Along a converter board, the current of a row of rectifier transistors has to be gathered and led on, up to 121 A at 48 V, in cooling air that enters at 40 °C at most. The board is 2 mm thick and offers five plated slots, 7.6 x 3.4 mm, in one line at 47 mm pitch, their long sides along that line. Beside it the transistors' faces stand 6 mm from the slots' centre line, and their clamp screws, whose washers begin 15.3 mm above the board, come within 2.5 mm of it; each module takes two such conductors, which makes 20,000 a year.

Carrying 121 A over this length calls for solid copper. The bar is 12 x 3.04 mm, or 36.5 mm², which gives 3.3 A/mm². Even if the full current ran through all 200 mm of it, with the copper at 80 °C, the loss would be 121² x 0.021 x 0.2 / 36.5 = 1.7 W.

It stands on edge. Laid flat on the slots' centre line, a 12 mm bar would reach the transistors' faces. On edge it takes only 1.5 mm to each side, and its top, 13 mm above the board, stays below the clamp washers.

Bar and legs are stamped from strip in one piece and tinned, so there is nothing to bend or screw. The five legs are 4.6 mm wide and leave 0.18 mm a side across the slot and 0.55 mm along it, enough for the pitch errors of a long part. They pass the board by 1.5 mm. The current comes in by some legs and leaves by the others. With three to gather it and two to lead it on, each of the two carries 121 / 2 = 60.5 A if they share evenly, or 60.5 / 14 = 4.3 A/mm². Over a leg's 4.5 mm that loses only 0.025 W, which bar and board carry off.

CAD program (CadQuery, mm):

```python
"""Rail bar."""

import cadquery as cq

BOARD_T = 2.0
LEAD_OUT = 1.5
LEAD_L = BOARD_T + LEAD_OUT
BAR_T = 3.04
RAIL_W = 12
BAR_LEG = 4.6
BAR_CORNER = 0.8
RAIL_L, RAIL_LIFT, RAIL_PITCH = 200, 1, 47
RAIL_LEGS = [k * RAIL_PITCH for k in range(-2, 3)]
RAIL_BAR = dict(start=-RAIL_L / 2, end=RAIL_L / 2, wide=RAIL_W, lift=RAIL_LIFT, legs=RAIL_LEGS)


def bar(start, end, wide, lift, legs):
    """A flat bar on edge, lift above the board, with legs that are soldered through it.

    y points up from the board's top; x runs along the slots from the middle one, and their centre line is at z = BAR_T / 2.
    """
    leads = (
        cq.Workplane("XY")
        .pushPoints([(x, (lift - LEAD_L) / 2) for x in legs])
        .rect(BAR_LEG, LEAD_L + lift)
        .extrude(BAR_T)
    )
    return (
        cq.Workplane("XY")
        .center((start + end) / 2, lift + wide / 2)
        .rect(end - start, wide)
        .extrude(BAR_T)
        .union(leads)
        .edges("|Z")
        .fillet(BAR_CORNER)
    )


result = bar(**RAIL_BAR)
```
